A technician locks the tray's handle with a 3 mm flat screwdriver, by a quarter turn of this part. Measure from the front of the handle's 0.8 mm steel panel.

The panel has a cross-shaped hole. Its arms are 1.9 wide and 4.3 from end to end. Two opposite corners are opened to a 3.6 bore, and the other two are left as stops. Behind the panel, a coil spring of 4.2 bore and 3.8 length pushes back on a locking bar 1.8 thick, whose front face is 4.6 behind the datum. The bar's hole is 2.5 round with flats 1.9 apart.

The part must turn the bar, hold it on, stop at 0 and 90°, and click at both. A 40 N pull on the handle becomes 232 N along its axis. It is on show, in black. 100,000 a year.

Small keyed steps on one axis, in this number, suit a zinc die casting. The die parts along the axis and across the driver slot, so every step is free of undercuts.

The shank is 3.4 round with flats 1.8 apart. It goes in through the hole's arms, turns in the two open corners, and meets the other two with its flats after 90°.

Under the 4.5 flange runs a ridge 4.1 long and 0.25 high. The spring draws it into one pair of arms or the other, which gives the click.

Behind the shank, a neck of 2.4 with the same flats drives the bar, and its end is riveted to a head of 3.6. The neck is the weakest section: 232 N on 3.9 mm² is 60 MPa, which zinc carries.

The nose stands 2 mm proud, with a slot 0.8 wide and 0.9 deep. The casting is tumbled and painted black before riveting.

The model, in FreeCAD:

```python
"""Lock rotor. z = 0 is the face that bears on the lever's panel."""

import FreeCAD as App
import Part
from FreeCAD import Vector

FRONT = -19.5
LEVER_T = 0.8
PANEL_DEPTH = 0.3
ROTOR_D = 3.4
FLATS = 1.8
FLANGE_D = 4.5
FLANGE_H = 0.7
NOSE_D = 3.4
NOSE_H = 2
KEY_W = 0.8
KEY_DEPTH = 0.9
RIDGE_D, RIDGE_H, RIDGE_RAMP = 4.1, 0.25, 0.45  # the detent: a ridge under the flange, which the spring draws into the arms of the keyhole
NECK_D, STAKE_D, STAKE_H = 2.4, 3.6, 0.7
CAM_T = 1.8
CAM_Y = -14.6
LOCK_SPRING_L = CAM_Y - FRONT - PANEL_DEPTH - LEVER_T


def flatted(d, flats, length, z=0):
    """A round bar with two flats, from z down."""
    bar = Part.makeCylinder(d / 2, length, Vector(0, 0, z - length))
    return bar.common(Part.makeBox(flats, d + 1, length, Vector(-flats / 2, -(d + 1) / 2, z - length)))


def rounded(d, height, radius):
    """A disc from z = 0 up, with its top edge rounded."""
    disc = Part.makeCylinder(d / 2, height)
    return disc.makeFillet(radius, [e for e in disc.Edges if e.BoundBox.ZMin > height / 2])


shank = LEVER_T + LOCK_SPRING_L
crest = FLATS / 2 - RIDGE_RAMP
profile = Part.makePolygon([
    Vector(-FLATS / 2, -RIDGE_D, 0),
    Vector(-crest, -RIDGE_D, -RIDGE_H),
    Vector(crest, -RIDGE_D, -RIDGE_H),
    Vector(FLATS / 2, -RIDGE_D, 0),
    Vector(-FLATS / 2, -RIDGE_D, 0),
])
ridge = (
    Part.Face(profile)
    .extrude(Vector(0, 2 * RIDGE_D, 0))
    .common(Part.makeCylinder(RIDGE_D / 2, 1, Vector(0, 0, -0.5)))
)
head = rounded(FLANGE_D, FLANGE_H, 0.3).fuse(rounded(NOSE_D, NOSE_H, 0.4))
key = Part.makeBox(KEY_W, FLANGE_D, 2 * KEY_DEPTH, Vector(-KEY_W / 2, -FLANGE_D / 2, NOSE_H - KEY_DEPTH))  # for a 3 mm flat screwdriver
stake = Part.makeCone(STAKE_D / 2 - 0.3, STAKE_D / 2, STAKE_H, Vector(0, 0, -shank - CAM_T - STAKE_H))

result = (
    head.cut(key)
    .fuse(ridge)
    .fuse(flatted(ROTOR_D, FLATS, shank))
    .fuse(flatted(NECK_D, FLATS, CAM_T, -shank))
    .fuse(stake)
    .removeSplitter()
)
Part.show(result)
```
